At the robot's shoulder, two matched 71804 bearings sit on a 20 mm shaft. They get their preload when their inner rings are clamped against the shaft's shoulder, and this part does the clamping, from below.

The shaft's end has an M20 x 1 thread. Its full turns begin 1 mm below the lower inner ring and end 6 mm below it. The ring's face may be touched up to 23.5 mm diameter. A fixed sleeve with a 29 mm bore surrounds the place, and the drive's face comes 9 mm below the ring. The fitter tightens from underneath, before the drive goes in, with the shaft's end in the way of a plain blade. Allow 1 kN axially, for a folded arm that is blocked as the lift sinks. Cleanroom air, no oil. Quantity: twenty a year.

There are only 9 mm between bearing and drive, and 4.5 mm round the shaft, so a hexagon nut is out. This is a thin ring nut, turned, threaded and parted off from 303 stainless bar.

It is 27 across, 1 clear of the sleeve all round, and 4 high, which leaves 5 to the drive. A nose 0.5 high and 23.5 across touches the inner ring only. A full-width face would lie over the seal, which doesn't turn with the shaft.

Three of the 4 mm engage full thread. Taking half of that length as sheared metal, 1 kN acts on about 90 mm², or 11 MPa.

A slot 3 wide and 1 deep is milled across the lower face. The bore splits it into two notches, so a tubular key with two tongues fits over the shaft's end and turns the nut from below. The thread is set with medium thread-locking compound, since the arm swings to and fro and a nut that works loose would lose the preload.

The part in OpenSCAD (millimetres):

```openscad
// Shoulder nut, drawn upside down: z = 0 is the nose's face, which touches the bearing, and z points down in the robot.

$fn = 96;

BEARING_71804 = [20, 32, 7];  // bore, outside diameter, width
SHOULDER_RACE_IN = 23.5;
SHOULDER_RACE_OUT = 29;
RING_NUT_H = 4;

m = BEARING_71804[0];
d = SHOULDER_RACE_OUT - 2;
nose = SHOULDER_RACE_IN;
nose_h = 0.5;
slot_w = 3;
slot_depth = 1;
eps = 0.01;

difference() {
    union() {
        cylinder(d = nose, h = RING_NUT_H);
        translate([0, 0, nose_h])
            cylinder(d = d, h = RING_NUT_H - nose_h);
    }

    // Bore
    translate([0, 0, -eps])
        cylinder(d = m, h = RING_NUT_H + 2 * eps);

    // Driver slot
    translate([-d, -slot_w / 2, RING_NUT_H - slot_depth])
        cube([2 * d, slot_w, slot_depth + eps]);
}
```
